Please design the base of a racing quadcopter, 400 a year, with no tooling budget. It must survive 3 m falls onto grass. Datum: its underside, midway between the motors; x forward, y left.

- Motors at (±96, ±102): base 25.6 across, bell 27.9, four M3 threads from below on a 16 x 19 cross, 3 mm of screw at most. The shaft's end, with a 6 mm clip, projects 1.9 below the base. Each lifts 5.6 N and sends three 1.7 mm leads inwards.
- Power board, x −77 to 63.5, up to 51 wide; M3 on a 30.5 square and at (59.5, 0), (−72.5, 0).
- Cover, underside at height 13; M3 at (45, ±32), (−43, ±30), (−83.5, ±9).
- Nose camera, 26 wide, turning about x 89, height 15; its lens sweeps a 23 mm radius. Bracket screws, 2.9 mm tapping, at (70.5, ±7.5).
- A parked plug, its body 10.7 x 4.1, at (2.8, −26); two ribs, 7.5 apart, stand 0.7 proud on its outboard side.

Repeated falls call for a plastic that bends, and without tooling money it has to be cut from sheet: 10 mm HDPE, routed. Every pocket opens upwards, so one set-up does it all.

Seats, channels and bay leave a 3 mm floor. The seats are 30.2 mm wide, 1.15 mm clear of the bells, with an 8 mm hole under each shaft clip. Channels 6 mm wide take three leads side by side. Slots beside them lighten the 27.5 mm arms; 5.6 N at 91 mm still gives only about 3 MPa.

HDPE creeps under a screw head, so the motor holes are 4.4 mm, a press fit for 4.5 mm brass sleeves that carry the clamping. The cover's points have 4 mm holes for inserts, and counterbores that grip 6 mm spacers. Bosses hold the board 3 mm off the floor. The nose is a closed hoop round the lens. The plug's pocket pinches its body by 0.1 mm.

CAD program (build123d, mm):

```python
"""Main plate."""

import math
from build123d import *

SHEET = 10
EDGE_R = 1
FLOOR = 3
GAP = 3
COVER_Z = SHEET + GAP
M3_CLEAR = 3.4
M3_INSERT = 4
PRESS, LEAD_IN = 0.1, 0.4  # interference of what is pushed into HDPE, and the chamfer that guides it
MOTOR_X, MOTOR_Y = 96, 102
FRONT_ARM = ((MOTOR_X, -MOTOR_Y), 120)  # motor, and heading from it to the body
REAR_ARM = ((-MOTOR_X, -MOTOR_Y), 43)
ARM_W, POD_D, SEAT_D, POD_BLEND = 27.5, 35, 30.2, 12
SLOT_W, SLOT_ROW = 6, 8.4
FRONT_SLOTS = [(1, 19.5, 42.5), (1, 59, 72), (-1, 19.5, 42.5), (-1, 59, 70.5)]  # row, from, to along the arm
REAR_SLOTS = [(1, 19.5, 52), (1, 68.5, 91), (-1, 19.5, 52), (-1, 68.5, 109.5)]
FRONT_CHANNEL, REAR_CHANNEL = 70, 124
TAIL_X, TAIL_Y, NOSE_X, NOSE_Y, WAIST_Y = -111.5, 19, 115, 15.5, 30.5
BRACE_ROOT, NOSE_ROOT = 32, 70.5  # along the rear and the front arm
NOSE_OPENING = [(78.5, -21.5, 4), (112, -13.5, 4)]
BRACE_OPENINGS = [[(-106, -23, 4.5), (-84, -25.5, 3.5), (-84, -58.5, 3.5)],
                  [(-80.5, -27.5, 5), (-51, -27.5, 7), (-52.5, -42.6, 8), (-80.5, -68.7, 2.5)]]
BRACE_HOLE, BRACE_BORE, BRACE_DEEP = (-86.5, 54), 6, 3  # spare counterbored M3 holes
MOTOR_CROSS, CLIP_RELIEF = (16, 19), 8  # 16 x 19 motor pattern
BAY = [(-78, -21.5, 4), (-43, -21.5, 3), (-38.5, -26.5, 3), (-14, -26.5, 0), (-14, -21.5, 0),
       (18, -21.5, 3), (22, -24.5, 3), (64.5, -24.5, 4)]
TAIL_POCKET = [(-107, -14, 4), (-89, -17, 4)]
LIMITER_D = 4.5  # brass sleeves in the seats' floors take the motor screws' preload off the HDPE
PARK_AT = (2.8, -26)
XH_L = 10.7
XH_W = 4.1
XH_RIB = 0.7
PARK_DEEP, PARK_ROOM, PARK_RELIEF = 5, 0.2, 3.1  # the parked plug's pocket, with reliefs for corners and ribs
WAIST_SCREWS = [(x, s * y) for x, y in ((45, 32), (-43, 30)) for s in (-1, 1)]
TAIL_SCREWS = [(-83.5, -9), (-83.5, 9)]
COVER_SCREWS = WAIST_SCREWS + TAIL_SCREWS
SPACER_D, SPACER_H = 6, 5  # pressed into counterbores, so that they stay when the cover is off
SPACER_Z = COVER_Z - SPACER_H
STACK = 30.5  # 30.5 x 30.5 controller pattern
STACK_SCREWS = [(a * STACK / 2, b * STACK / 2) for a in (1, -1) for b in (-1, 1)]
END_SCREWS = [(59.5, 0), (-72.5, 0)]
BOSS_D, BOSS_Z = 6, 6
BRACKET_SCREWS, BRACKET_PILOT = [(70.5, -7.5), (70.5, 7.5)], 2.3
ROTORS = [("front right", 1, FRONT_ARM, 1, 151.5, 17), ("front left", -1, FRONT_ARM, -1, 127, 25),
          ("rear left", -1, REAR_ARM, 1, 52, 90), ("rear right", 1, REAR_ARM, -1, 129, 72)]


def outline(corners):
    """A face from corners (x, y, radius)."""
    area = sum(a[0] * b[1] - b[0] * a[1] for a, b in zip(corners, corners[1:] + corners[:1]))
    with BuildSketch(mode=Mode.PRIVATE) as shape:
        Polygon(*[c[:2] for c in (corners if area > 0 else corners[::-1])], align=None)
        for x, y, radius in corners:
            if radius:
                fillet(shape.vertices().sort_by_distance((x, y, 0))[0], radius)
    return shape.sketch


def left(corners):
    return [(x, -y, r) for x, y, r in reversed(corners)]


def symmetric(corners):
    return outline(corners + left(corners))


def sharp_corners(sketch):
    """The vertices at which a sketch's edges don't run on smoothly."""
    found = []
    for vertex in sketch.vertices():
        ways = [e.tangent_at(t) for e in sketch.edges() for t in (0, 1) if (e @ t - Vector(vertex)).length < 1e-5]
        if abs(ways[0].dot(ways[1])) < 0.9999:
            found.append(vertex)
    return found


def on_arm(arm, along, across=0, side=1):
    """A place on an arm, from its motor; side -1 is the left arm."""
    (x, y), heading = arm
    c, s = math.cos(math.radians(heading)), math.sin(math.radians(heading))
    return x + along * c - across * s, side * (y + along * s + across * c)


def arm_at_waist(arm, across):
    return on_arm(arm, (-WAIST_Y - on_arm(arm, 0, across)[1]) / math.sin(math.radians(arm[1])), across)


def slot(start, end, width):
    with BuildSketch(mode=Mode.PRIVATE) as shape:
        SlotCenterPoint(((start[0] + end[0]) / 2, (start[1] + end[1]) / 2), end, width)
    return shape.sketch


MOTORS = [Pos(*on_arm(arm, 0, 0, side), FLOOR) * Rot(0, 0, side * arm[1]) for _, side, arm, *_ in ROTORS]
MOTOR_HOLES = [tuple(Vector(MOTOR_CROSS[k % 2] / 2, 0).rotate(Axis.Z, 45 + 90 * k))[:2] for k in range(4)]
MOTOR_SCREWS = [tuple((motor * Pos(*hole)).position)[:2] for motor in MOTORS for hole in MOTOR_HOLES]
BRACE_HOLES = [(BRACE_HOLE[0], s * BRACE_HOLE[1]) for s in (-1, 1)]


def plate_outline():
    half = ARM_W / 2
    corners = [(TAIL_X, -TAIL_Y, 6), (*on_arm(REAR_ARM, BRACE_ROOT, half), 9), (*on_arm(REAR_ARM, 0, half), 0),
               (*on_arm(REAR_ARM, 0, -half), 0), (*arm_at_waist(REAR_ARM, -half), 10), (*arm_at_waist(FRONT_ARM, half), 14),
               (*on_arm(FRONT_ARM, 0, half), 0), (*on_arm(FRONT_ARM, 0, -half), 0), (*on_arm(FRONT_ARM, NOSE_ROOT, -half), 8),
               (NOSE_X, -NOSE_Y, 7)]
    with BuildSketch(mode=Mode.PRIVATE) as shape:
        add(symmetric(corners))
        with GridLocations(2 * MOTOR_X, 2 * MOTOR_Y, 2, 2):
            Circle(POD_D / 2)
        fillet(sharp_corners(shape), POD_BLEND)
    return shape.sketch


def plate_openings():
    with BuildSketch(mode=Mode.PRIVATE) as shape:
        for arm, slots in ((FRONT_ARM, FRONT_SLOTS), (REAR_ARM, REAR_SLOTS)):
            for row, start, end in slots:
                add(slot(on_arm(arm, start, row * SLOT_ROW), on_arm(arm, end, row * SLOT_ROW), SLOT_W))
        for corners in BRACE_OPENINGS:
            add(outline(corners))
        mirror(about=Plane.XZ)
        add(symmetric(NOSE_OPENING))
    return shape.sketch


def plate_pockets():
    """Motor seats, lead channels, the bay and the tail pocket: all go down to the floor."""
    with BuildSketch(mode=Mode.PRIVATE) as shape:
        add(symmetric(BAY))
        for arm, length in ((FRONT_ARM, FRONT_CHANNEL), (REAR_ARM, REAR_CHANNEL)):
            for side in (1, -1):
                add(slot(on_arm(arm, 0, 0, side), on_arm(arm, length, 0, side), SLOT_W))
        with GridLocations(2 * MOTOR_X, 2 * MOTOR_Y, 2, 2):
            Circle(SEAT_D / 2)
        fillet(sharp_corners(shape), 1.5)
        add(symmetric(TAIL_POCKET))
    return shape.sketch


def plate_bosses():
    """The board's bosses; those near a wall run into it."""
    with BuildSketch(mode=Mode.PRIVATE) as shape:
        with Locations(*STACK_SCREWS):
            Circle(BOSS_D / 2)
        for x, y in END_SCREWS:
            add(slot((x, y), (x + math.copysign(BOSS_D, x), y), BOSS_D))
    return shape.sketch


def plate_floor():
    """What is cut below the bosses' tops; a cutter of 3 leaves its radius beside them."""
    with BuildSketch(mode=Mode.PRIVATE) as shape:
        add(plate_pockets())
        add(plate_bosses(), mode=Mode.SUBTRACT)
        fillet(sharp_corners(shape), 1.6)
    return shape.sketch


def park_pocket():
    """Its middle pinches the plug's body; its ends clear the square corners and, outboard, the ribs."""
    with BuildSketch(mode=Mode.PRIVATE) as shape:
        with Locations(PARK_AT):
            Rectangle(XH_L - PARK_RELIEF, XH_W - PRESS)
            with Locations((0, -PARK_ROOM / 2)), GridLocations(XH_L + PARK_ROOM - PARK_RELIEF, 0, 2, 1):
                RectangleRounded(PARK_RELIEF, XH_W + 2 * XH_RIB + PARK_ROOM, 1.05)
        fillet(sharp_corners(shape), 0.5)
    return shape.sketch


with BuildPart() as plate:
    extrude(plate_outline(), SHEET)
    extrude(plate_openings(), SHEET, dir=(0, 0, 1), mode=Mode.SUBTRACT)
    extrude(Pos(Z=BOSS_Z) * plate_pockets(), SHEET, dir=(0, 0, 1), mode=Mode.SUBTRACT)
    fillet(plate.edges().group_by(Axis.Z)[-1], EDGE_R)
    extrude(Pos(Z=FLOOR) * plate_floor(), BOSS_Z - FLOOR, dir=(0, 0, 1), mode=Mode.SUBTRACT)
    extrude(Pos(Z=SHEET - PARK_DEEP) * park_pocket(), PARK_DEEP, dir=(0, 0, 1), mode=Mode.SUBTRACT)
    chamfer(plate.faces().sort_by(Axis.Z)[-1].inner_wires().sort_by_distance((*PARK_AT, SHEET))[0].edges(), LEAD_IN)
    with Locations(Pos(Z=SHEET)):
        with Locations(*STACK_SCREWS, *END_SCREWS):
            Hole(M3_CLEAR / 2)
        with Locations(*MOTOR_SCREWS):
            Hole((LIMITER_D - PRESS) / 2)
        with GridLocations(2 * MOTOR_X, 2 * MOTOR_Y, 2, 2):
            Hole(CLIP_RELIEF / 2)
        with Locations(*COVER_SCREWS):
            CounterBoreHole(M3_INSERT / 2, (SPACER_D - PRESS) / 2, SHEET - SPACER_Z)
            CounterSinkHole(M3_INSERT / 2, (SPACER_D - PRESS) / 2 + LEAD_IN, counter_sink_angle=90)
        with Locations(*BRACKET_SCREWS):
            Hole(BRACKET_PILOT / 2)
        with Locations(*BRACE_HOLES):
            CounterBoreHole(M3_CLEAR / 2, BRACE_BORE / 2, BRACE_DEEP)

result = plate.part
```
